This wall closes the front of a tracked robot's watertight hull. Heights are from the underside of the hull's floor, widths from the centreline.

- The floor is 2.5 mm thick and runs on forwards under the wall.
- The side walls are of 2.5 mm aluminium sheet, with outer faces at ±150. They start 40 mm behind this wall's front face.
- A flat frame lies on top at height 190. Its front corners have a 15 mm radius.
- Two motors, 80 mm square, pass through from the front at ±62, height 88. A socket on each reaches up to 137.5.
- A hood over the motors joins the front face. It is 270 wide outside and 145 high.
- Two gas outlets with 12 mm threads pass through at ±115, height 163.
- Outdoors, hosed down. Ten a year.

The wall has to join floor, sides and top frame without a leak, and let two motors through. I cut it from 2.5 mm 5052, which folds and welds well and matches the side walls, and powder coat it with the hull.

Both ends fold back 40 mm to meet the side walls. The seams then lie on flat sheet as butt joints, not on the corners. The bends have a 12.5 mm inside radius, so the outside follows the top frame's 15 mm corners. The wall stands on the floor and is 187.5 mm high.

One window of 220 x 100 mm, from height 40 to 140, passes both motors. It leaves 8 mm beside and below them and 2.5 mm over their sockets, and stays inside the hood. The gas outlets get 12.3 mm holes above the hood.

CAD program (CadQuery, mm):

```python
"""Front wall. The solid has z = 0 at the underside of the hull's floor, and x = 0 lies 270 behind its front face.
SPROCKET, MOTOR_Z and BATTERY_VENTS give heights from the ground, which is HULL_Z lower."""

import cadquery as cq

SIDES = (-1, 1)  # left, right
SPROCKET = (-421, 175)
FRAME_TOP = 127
HULL_Z = FRAME_TOP
HULL_H = 190
HULL_HALF = 150
HULL_T = 2.5
HULL_FRONT = -270
CORNER_R = 15
SEAM_X = -230
MOTOR_WINDOW = (220, 100)
BATTERY_VENTS, VENT_THREAD, THREAD_PLAY = [(s * 115, 290) for s in SIDES], 12, 0.3  # y, and z from the ground: outlets of the batteries' gas hoses
GEAR_CENTRES = 40
MOTOR_Z = SPROCKET[1] + GEAR_CENTRES


def block(inset):
    """The space behind the wall's outer face, moved inwards by inset, with its front corners rounded."""
    return (
        cq.Workplane("XY", origin=(HULL_FRONT + inset, 0, HULL_T))
        .box(SEAM_X - HULL_FRONT - inset, 2 * (HULL_HALF - inset), HULL_H - HULL_T, centered=(False, True, False))
        .edges("|Z and <X")
        .fillet(CORNER_R - inset)
    )


window = (
    cq.Workplane("YZ", origin=(HULL_FRONT, 0, MOTOR_Z + 2 - HULL_Z))
    .rect(*MOTOR_WINDOW)
    .extrude(HULL_T)
    .edges("|X")
    .fillet(8)
)

vents = (
    cq.Workplane("YZ", origin=(HULL_FRONT, 0, 0))  # sketch y, z; the normal is +x
    .pushPoints([(y, z - HULL_Z) for y, z in BATTERY_VENTS])
    .circle((VENT_THREAD + THREAD_PLAY) / 2)
    .extrude(HULL_T)
)

wall = block(0).cut(block(HULL_T)).cut(window).cut(vents)

result = wall
```
